- Joins the outer ends of the wheel axles in the left track of a small carrier. A 10 mm inner plate holds their other ends and carries the rollers overhung.
- Datum: x forward from the carrier's middle, z up from the floor. The plate's inner face lies 370 mm left of the middle.
- Three roller axles with M12 ends: x -264, -26 and 212, z 103.
- An idler axle with an M16 end at z 193 slides from x 309 to 349 and must enter from the front.
- A tension bracket stands on the outer face at x 268 to 274, z 174 to 212. In reverse it is pushed back with 2 kN, 12 mm off that face.
- Keep within x -340 to 400 and z 75 to 290, inside the belt, and within 400 mm of the middle.
- The sprocket's nut at x -374, z 217 stays reachable.
- Mud and stones; 300 a year.

This plate is a link between axle ends, so 4 mm S355 does, cut by laser and folded on a brake.

The roller axles get 13 mm holes. The idler gets a 17 mm slot, open at the front and ending at x 301, which stops the axle at its rear position. The bracket's push acts 14 mm from the plate's middle: 2000 × 0.014 = 28 N·m. Borne by only the bracket's 38 mm of height, that is 276 MPa, within S355.

The open slot splits the front into two arms. A flange along the top edge from x 190 to 384 stiffens the upper one. A second flange runs from x -266 to 105, above the rear and middle roller axles. Both point outward, away from the wheels, and reach 19 mm from the inner face. A relief beside the rear fold keeps it from tearing. The second flange starts where the plate's rounded rear corner ends. Begun at x -298, near the plate's end, it would overhang the flat plate by 32 mm, and there the brake would have nothing to fold it against.

The plate ends at x -305, short of the sprocket's nut. Two 18 mm holes are left open.

CAD program (FreeCAD, mm):

```python
"""Left outer plate.

x is the brief's. Height above the floor runs toward -y, and z points outward from the plate's inner face.
"""

import math

import FreeCAD as App
import Part
from FreeCAD import Vector

CLEAR = {3: 3.4, 4: 4.5, 5: 5.5, 6: 6.6, 8: 9, 12: 13, 16: 17}  # clearance holes
BELT_T = 11
TREAD_H = 14
IDLER_X = 349
IDLER_Z = 193
IDLER_TRAVEL = 40
ROLLER_R, ROLLER_FIRST, ROLLER_STEP = 78, -264, 238
ROLLER_X = [ROLLER_FIRST + k * ROLLER_STEP for k in range(3)]
ROLLER_Z = TREAD_H + BELT_T + ROLLER_R
OUTER_T = 4
PLATE_LOW = 89
PLATE_END = 384
PLATE_CHIN = [(320, PLATE_LOW), (PLATE_END, 170)]
SPARE_HOLES, SPARE_D = [(-131, 146), (120, 146)], 18
OUTER_TAIL_X, OUTER_TAIL_R = -305, 39
OUTER_BEND, OUTER_FLANGE, OUTER_RELIEF = 4, 19, 4
LOW_FLANGE, HIGH_FLANGE = (OUTER_TAIL_X + OUTER_TAIL_R, 105, 168), (190, PLATE_END, 236)  # from x, to x, top; the low one starts where the tail's round ends


def track_plate_holes():
    """The openings that the inner and outer plates share."""
    holes = [Part.makeCylinder(CLEAR[12] / 2, OUTER_T + 2, Vector(x, ROLLER_Z, -1)) for x in ROLLER_X]
    holes += [Part.makeCylinder(SPARE_D / 2, OUTER_T + 2, Vector(x, y, -1)) for x, y in SPARE_HOLES]
    r = CLEAR[16] / 2
    x0, x1 = IDLER_X - IDLER_TRAVEL + (CLEAR[16] - 16) / 2, PLATE_END
    a, b = Vector(x0, IDLER_Z - r, -1), Vector(x1, IDLER_Z - r, -1)
    c, d = Vector(x1, IDLER_Z + r, -1), Vector(x0, IDLER_Z + r, -1)
    slot = Part.Wire([
        Part.LineSegment(a, b).toShape(),
        Part.Arc(b, Vector(x1 + r, IDLER_Z, -1), c).toShape(),
        Part.LineSegment(c, d).toShape(),
        Part.Arc(d, Vector(x0 - r, IDLER_Z, -1), a).toShape(),
    ])
    holes.append(Part.Face(slot).extrude(Vector(0, 0, OUTER_T + 2)))
    return holes


def outer_plate_web():
    """The flat part of an outer plate, up to where its two flanges begin to bend."""
    low, high = (top - OUTER_BEND - OUTER_T for _, _, top in (LOW_FLANGE, HIGH_FLANGE))
    root, step = OUTER_TAIL_X + OUTER_TAIL_R, LOW_FLANGE[1]
    under = low - OUTER_RELIEF / 2
    points = [Vector(x, y, 0) for x, y in [
        (OUTER_TAIL_X, under - OUTER_TAIL_R), (OUTER_TAIL_X, PLATE_LOW), *PLATE_CHIN, (PLATE_END, high), (HIGH_FLANGE[0], high),
        (step + OUTER_RELIEF, low), (root, low), (root, under)]]
    edges = [Part.LineSegment(p, q).toShape() for p, q in zip(points, points[1:])]
    k = OUTER_TAIL_R * math.sqrt(0.5)
    edges.append(Part.Arc(points[-1], Vector(root - k, under - OUTER_TAIL_R + k, 0), points[0]).toShape())
    web = Part.Face(Part.Wire(edges)).extrude(Vector(0, 0, OUTER_T))
    corners = [Vector(x, y, OUTER_T / 2) for x, y in [(OUTER_TAIL_X, PLATE_LOW), *PLATE_CHIN, (step + OUTER_RELIEF, low)]]
    web = web.makeFillet(8, [e for e in web.Edges if any((e.CenterOfMass - c).Length < 0.01 for c in corners)])
    return web.cut(track_plate_holes())


def make_flange(start, end, top):
    y, z = top - OUTER_BEND - OUTER_T, OUTER_T + OUTER_BEND  # the bend's centre
    k = math.sqrt(0.5)
    outer, inner = OUTER_BEND + OUTER_T, OUTER_BEND
    a, b = Vector(start, y, 0), Vector(start, top, z)
    c, d = Vector(start, top, OUTER_FLANGE), Vector(start, top - OUTER_T, OUTER_FLANGE)
    e, f = Vector(start, top - OUTER_T, z), Vector(start, y, OUTER_T)
    profile = Part.Wire([
        Part.Arc(a, Vector(start, y + outer * k, z - outer * k), b).toShape(),
        Part.LineSegment(b, c).toShape(),
        Part.LineSegment(c, d).toShape(),
        Part.LineSegment(d, e).toShape(),
        Part.Arc(e, Vector(start, y + inner * k, z - inner * k), f).toShape(),
        Part.LineSegment(f, a).toShape(),
    ])
    return Part.Face(profile).extrude(Vector(end - start, 0, 0))


def make_right_outer_plate():
    flanges = [make_flange(start, end, top) for start, end, top in (LOW_FLANGE, HIGH_FLANGE)]
    return outer_plate_web().multiFuse(flanges).removeSplitter()


plate = make_right_outer_plate()

result = plate.mirror(Vector(0, 0, 0), Vector(0, 1, 0))
Part.show(result)
```
